A horizontal tie joins a column to a post of the next frame. The column's outer face stands 100 mm further out than the post's, so the tie needs a spacer at the post. Lengths are from the post's front edge, heights from the tie's centreline.

- Post: steel tube, 180 mm wide along the tie, running past above and below.
- Tie: a flat flange 180 mm high and 6 mm thick, with 14 mm holes at 60 and 200 mm, 70 mm above and below the centreline. It ends at 320 mm.
- The screws go in from outside only.
- Four motor and earth cables run behind the tie and must pass straight through the spacer.
- Push or pull along the tie: up to 8 kN, when a carriage hits its buffers.
- Yearly need: 50.

The spacer must bridge 100 mm and let cables through lengthwise. Hollow section of 100 × 200 mm does both when it lies along the tie. It is sawn to length from S235 with an 8 mm wall, welded to the post and painted with it.

The 8 mm wall is there for the threads. The screws come from outside, so the wall itself is tapped M8, with one diameter of thread. Four screws at about 17 kN and a friction of 0.15 hold 10 kN through the tie's wide holes, against 8 kN.

At 200 mm high, the section has rounded corners that leave a flat face to ±84 mm, so the screws at ±70 mm sit on flat metal.

It is 260 mm long. That puts 60 mm of tube beyond the screws at each end. It starts flush with the post's front edge and reaches 80 mm past its back edge.

CAD program (CadQuery, mm):

```python
"""Profile bracket. X is measured from the machine's origin: the post's front edge lies at X = 2140. Z = 0 is the tie's centreline."""

import cadquery as cq


def grid(firsts, seconds):
    return [(a, b) for a in firsts for b in seconds]


def about(middle, half):
    return (middle - half, middle + half)


def extent(span):
    return span[1] - span[0]


BEAM_Y = 1160
BEAM_W = 250
COLUMN_IN, COLUMN_OUT = about(BEAM_Y, BEAM_W / 2)
STAND_Y = 1145
STAND_TUBE = 80
PROFILE_SCREWS_X = ((190, 350), (2200, 2340))
PROFILE_ROWS = about(0, 70)


def box_section(w, h, wall, span):
    start = cq.Workplane("YZ", origin=(span[0], 0, 0))
    outer = start.rect(w, h).extrude(extent(span)).edges("|X").fillet(2 * wall)
    inner = start.rect(w - 2 * wall, h - 2 * wall).extrude(extent(span)).edges("|X").fillet(wall)
    return outer.cut(inner)


POST_OUT = STAND_Y + STAND_TUBE / 2

tube = box_section(COLUMN_OUT - POST_OUT, 200, 8, (PROFILE_SCREWS_X[1][0] - 60, PROFILE_SCREWS_X[1][1] + 60))
holes = cq.Workplane("XZ").pushPoints(grid(PROFILE_SCREWS_X[1], PROFILE_ROWS)).circle(8 / 2).extrude(100, both=True)

result = tube.cut(holes)
```
